- Two sawhorse legs are bolted side by side to a bracket. This piece lies behind them, takes the bolt heads and stops each leg when it has swung 13 degrees outward.
- Datum: midway between the two M8 bolts, which are 58 mm apart.
- Legs: 25.4 mm square tubes with 2 mm corners. Each also swings 15 degrees inward, and nothing may stand in that path.
- Bracket: ears 110.3 mm apart inside and 115.6 mm over their outsides, each with an open slot 8.5 mm high on the bolts' line, to locate this piece.
- The beam turns close above: stay within 12 mm above the bolts.
- An off-centre load puts 25.6 N m on one leg, outward; one and a half times that for proof.
- 100,000 a year, outdoor use.

The stop has to sit on each leg's outer side and leave the inner side free. So this is a flat plate with two wings bent up, each set at 13 degrees to match the leg that rests on it.

A wing runs from 13.5 to 27 mm down the leg from its bolt, and stands 9 mm over the plate. At its far end 25.6 N m becomes about 950 N. The leg bears close to the bend, where the wing is stiffest, but the proof load needs a test. Short relief slots let the wings bend without tearing the plate above them.

The bolt holes are 8.3 mm, close on M8, because their play goes straight into the splay angle. Ends 8 mm high reach 114.8 mm across, into the ears' slots, so the plate can't turn. The top edge stays 10 mm above the bolts.

Material is 2.66 mm S235 from a progressive die, both wings formed at one station, then tumbled and powder coated.

The part in FreeCAD (millimetres):

```python
"""Back plate. Origin on its back, midway between the leg bolts."""

import FreeCAD as App
import Part
from FreeCAD import Vector
from math import radians, sqrt, tan

BEAM_W = 120
BEAM_T = 1.9
EAR_GAP = 0.3  # between each of the bracket's ears and the beam's flange, for the coats and to put the bracket in
SPLAY = 13
BOLT_X = 29
M8_CLOSE = 8.3
BRACKET_T = 2.66
BACK_T, BACK_R, BACK_UP, BACK_CORNER = 2.66, 2.15, 10, 1.5
WING_TOP, WING_END, WING_H, WING_RELIEF = 13.5, 27, 9, 2.8  # down the leg from its bolt
TENON_H = 8
TUBE = 25.4
FLANGE_IN = BEAM_W / 2 - BEAM_T
BRACKET_W = 2 * (FLANGE_IN - EAR_GAP)
WING = App.Placement(Vector(BOLT_X, 0, 0), App.Rotation(Vector(0, 0, 1), SPLAY)) * App.Placement(
    Vector(TUBE / 2 - BACK_R, -WING_TOP, 0), App.Rotation()
)  # where a wing's bend begins; y runs up the leg


def on_wing(x, y, z=0):
    """A point of the wing's frame, in the plate's."""
    return WING.multVec(Vector(x, y, z))


def back():
    """The flat between the two wings."""
    low = on_wing(0, WING_TOP - WING_END)
    top, end = on_wing(0, WING_RELIEF), BRACKET_W / 2 - BRACKET_T - 0.5
    corner = BACK_CORNER * (1 - 1 / sqrt(2))
    p = [
        Vector(0, low.y, 0),
        low,
        on_wing(0, 0),
        on_wing(-0.5, 0),
        on_wing(-0.5, WING_RELIEF),
        Vector(end, top.y + (end - top.x) * tan(radians(SPLAY)), 0),
        Vector(end, BACK_UP - BACK_CORNER, 0),
        Vector(end - BACK_CORNER, BACK_UP, 0),
        Vector(0, BACK_UP, 0),
    ]
    outline = [
        Part.LineSegment(p[0], p[1]),
        Part.LineSegment(p[1], p[2]),
        Part.LineSegment(p[2], p[3]),
        Part.Arc(p[3], on_wing(-0.5 - WING_RELIEF / 2, WING_RELIEF / 2), p[4]),
        Part.LineSegment(p[4], p[5]),
        Part.LineSegment(p[5], p[6]),
        Part.Arc(p[6], Vector(end - corner, BACK_UP - corner, 0), p[7]),
        Part.LineSegment(p[7], p[8]),
        Part.LineSegment(p[8], p[0]),
    ]
    half = Part.Face(Part.Wire([c.toShape() for c in outline])).extrude(Vector(0, 0, BACK_T))

    tenon_w = BRACKET_W - 0.8
    tenons = Part.makeBox(tenon_w, TENON_H, BACK_T, Vector(-tenon_w / 2, -TENON_H / 2, 0))
    upright = [e for e in tenons.Edges if abs(e.tangentAt(e.FirstParameter).z) > 0.9]
    tenons = tenons.makeFillet(0.5, upright)
    return half.fuse(half.mirror(Vector(0, 0, 0), Vector(1, 0, 0))).fuse(tenons).removeSplitter()


r = BACK_R + BACK_T  # outside of the bend
p = [
    on_wing(0, 0, 0),
    on_wing(r, 0, r),
    on_wing(r, 0, BACK_T + WING_H),
    on_wing(BACK_R, 0, BACK_T + WING_H),
    on_wing(BACK_R, 0, r),
    on_wing(0, 0, BACK_T),
]
profile = [
    Part.Arc(p[0], on_wing(r / sqrt(2), 0, r - r / sqrt(2)), p[1]),
    Part.LineSegment(p[1], p[2]),
    Part.LineSegment(p[2], p[3]),
    Part.LineSegment(p[3], p[4]),
    Part.Arc(p[4], on_wing(BACK_R / sqrt(2), 0, r - BACK_R / sqrt(2)), p[5]),
    Part.LineSegment(p[5], p[0]),
]
down = on_wing(0, WING_TOP - WING_END) - on_wing(0, 0)
wing = Part.Face(Part.Wire([c.toShape() for c in profile])).extrude(down)
bolt_holes = [Part.makeCylinder(M8_CLOSE / 2, BACK_T, Vector(x, 0, 0)) for x in (-BOLT_X, BOLT_X)]

result = back().fuse(wing).fuse(wing.mirror(Vector(0, 0, 0), Vector(1, 0, 0))).removeSplitter().cut(bolt_holes)
Part.show(result)
```
